This is the dark lower half of a patrol robot's body, 100 a year. Datum: ground, under the robot's middle; x to the tail.

- Body surface: rounded oblong, 824 × 590 mm at 400 high and 722 × 540 at 650.
- The upper shell overlaps it above a plane 608 high in the middle, rising 14.5° to the tail. Its inside stands 2 mm off the body surface; a 12 mm hollow seal needs a gap of 8 there.
- Tyres, 225 × 76 mm, centred at (±295, ±237), steer up to 35.5° and rise 21 mm.
- Sensor and service trays with 270 × 120 mm mouths: both ends at 399 high, and the tail at 560.
- Light bars, 145.6 × 12 mm, on the four corners at 404 high.
- Frame parts, up to 384 wide and 160 high, come out at both ends. Blocks for the end covers stand on them, up to 195 high.
- A mounting shelf is bonded inside at 384 to 389.
- Sun, rain, -20 to +40 °C.

For one large, thin skin at 100 a year I choose vacuum forming in ASA, which stands sun, with a wall of 3 mm. That takes a 10 mm sheet: a footprint of 0.5 m² is drawn out to about 1.6 m² of sides and top, so the sheet thins to about a third on average. From 400 to 650 high the body narrows by 51 mm at each end and 25 mm at each side, so it leaves its tool easily there. From 136 to 400 each side narrows by only 8 mm, a draft of 1.7°, so air must be blown in to free it.

Near the top the wall steps in by 6 mm. With the 2 mm already there this makes the seal's 8 mm gap, so the joint needs no separate flange. The rim is sawn parallel to the sloping seam and 20 mm above it, which gives the overlap.

The wheel arches are 254 mm wide and reach 304 mm high. A steered tyre clears their sides by about 10 mm. At each end the wall is cut away 440 mm wide up to 236 mm, round the frame.

Mouths and light slots are routed after forming. The light slots are 146 × 12.4 mm, a glue line of 0.2 mm all round.

The model, in CadQuery:

```python
"""Lower shell."""

import math
import cadquery as cq

BODY_ROWS = [(100, 438, 305), (400, 412, 295), (650, 361, 270), (850, 316, 209), (960, 292, 151)]
BODY_FULLNESS = 4.3
WALL = 3
SKIRT_Z, SEAM_Z, SEAM_ANGLE, SEAM_LAP = 136, 608, 14.5, 20
SEAM_STEP, SEAM_RAMP = 6, (-8, 4)  # under the upper shell's rim the wall steps in, between these heights over the seam
UPPER_SPAN = (470, 951)
ARCH_X, ARCH_WIDTH, ARCH_TOP, ARCH_CORNER = 294, 254, 304, 108
END_CUT_Z, END_CUT_WIDTH, END_CUT_X = 236, 440, 340  # round the frame's ends
PANEL_Z = 399
PANEL_OPENING = (270, 120, 12)
SERVICE_Z = 560
LIGHT_Z = 404
LIGHT_WAY = 45
LIGHT_SHIFT = -82
LIGHT_SLOT = (146, 12.4)
BASE = (True, True, False)


def tan(angle):
    return math.tan(math.radians(angle))


def polar(radius, count):
    return [(radius * math.cos(a), radius * math.sin(a)) for a in (math.radians(360 * k / count) for k in range(count))]


def oval(a, b, power, grow=0.0, lean=(0.0, 0.0)):
    """A full oval of half axes a and b, grown square to a wall that leans in."""
    points = []
    for c, s in polar(1, 48):
        r = (abs(c) ** power + abs(s) ** power) ** (-1 / power)
        u, v = r * c, r * s
        nx, ny = math.copysign(abs(u) ** (power - 1), u) / a, math.copysign(abs(v) ** (power - 1), v) / b
        flat, nz = math.hypot(nx, ny), abs(u) ** power * lean[0] / a + abs(v) ** power * lean[1] / b
        step = grow * math.hypot(flat, nz) / flat**2
        points.append(cq.Vector(a * u + step * nx, b * v + step * ny, 0))
    curve = cq.Edge.makeSpline(points, periodic=True, parameters=list(range(len(points) + 1)))
    return cq.Wire.assembleEdges([curve])


def body_row(z):
    """Half length and half width at any height, on a smooth curve through the rows."""
    weights = [math.prod((z - other[0]) / (row[0] - other[0]) for other in BODY_ROWS if other is not row) for row in BODY_ROWS]
    return [sum(w * row[i] for w, row in zip(weights, BODY_ROWS)) for i in (1, 2)]


def body_lean(z):
    return [below - above for below, above in zip(body_row(z - 0.5), body_row(z + 0.5))]


def girth(z, grow=0.0):
    return oval(*body_row(z), BODY_FULLNESS, grow, body_lean(z)).moved(cq.Location((0, 0, z)))


def hull(grow, low=100, high=760):
    """The solid body between two heights, grown all round."""
    return cq.Workplane(obj=cq.Solid.makeLoft([girth(low + (high - low) * k / 6, grow) for k in range(7)]))


def seam(rise=0.0):
    return cq.Plane(origin=(0, 0, SEAM_Z + rise), xDir=(1, 0, tan(SEAM_ANGLE)), normal=(-tan(SEAM_ANGLE), 0, 1))


def seam_section(grow, rise, arcs=60):
    """The body's section along the seam, as a chain of arcs."""
    plane = seam(rise)
    sheet = cq.Face.makePlane(1500, 1500, plane.origin, plane.zDir)
    rim = hull(grow, *UPPER_SPAN).val().intersect(sheet).Faces()[0].outerWire()
    points = rim.positions([k / (2 * arcs) for k in range(2 * arcs)])
    return cq.Wire.assembleEdges(
        [cq.Edge.makeThreePointArc(points[k - 2], points[k - 1], points[k]) for k in range(0, 2 * arcs, 2)]
    )


def tub(inset):
    """The lower shell as a solid, stepped in where the upper shell laps over it."""
    low, high = (rise - inset / 2 for rise in SEAM_RAMP)
    ramp = cq.Solid.makeLoft(
        [seam_section(1 - inset, low - 2), seam_section(-SEAM_STEP - 1 - inset, high + 2)], True
    )
    rebate = (
        cq.Workplane(seam(low - 1))
        .box(1000, 700, 400, centered=BASE)
        .cut(cq.Workplane(obj=ramp))
        .cut(hull(-SEAM_STEP - inset, *UPPER_SPAN))
    )
    return hull(-inset).cut(rebate)


def rounded(width, height, corner):
    return cq.Sketch().rect(width, height).vertices().fillet(corner)


def arch_opening(x=ARCH_X):
    return (
        cq.Workplane("XZ", origin=(x, 0, ARCH_TOP - 200))
        .placeSketch(rounded(ARCH_WIDTH, 400, ARCH_CORNER))
        .extrude(400, both=True)
    )


def tail_window(z, size, depth=300, x=200):
    return cq.Workplane("YZ", origin=(x, 0, z)).placeSketch(rounded(*size)).extrude(depth)


def light_slot():
    """A light's slot at the corner +x +y, about the light's own height."""
    return (
        cq.Workplane("YZ", origin=(350, LIGHT_SHIFT, 0))
        .slot2D(*LIGHT_SLOT)
        .extrude(200)
        .rotate((0, 0, 0), (0, 0, 1), LIGHT_WAY)
    )


ENDS = (180, 0)  # nose, tail

shell = (
    tub(0)
    .cut(tub(WALL))
    .cut(cq.Workplane(seam(SEAM_LAP)).box(1200, 900, 400, centered=BASE))
    .cut(cq.Workplane("XY").box(1200, 900, SKIRT_Z, centered=BASE))
)
for end in ENDS:
    openings = [
        arch_opening(),
        tail_window(END_CUT_Z - 100, (END_CUT_WIDTH, 200, 6), 200, END_CUT_X),
        tail_window(PANEL_Z, PANEL_OPENING),
    ]
    for flip in (0, 180):
        openings.append(light_slot().rotate((0, 0, 0), (1, 0, 0), flip).translate((0, 0, LIGHT_Z)))
    for opening in openings:
        shell = shell.cut(opening.rotate((0, 0, 0), (0, 0, 1), end))
shell = shell.cut(tail_window(SERVICE_Z, PANEL_OPENING))

result = shell
```
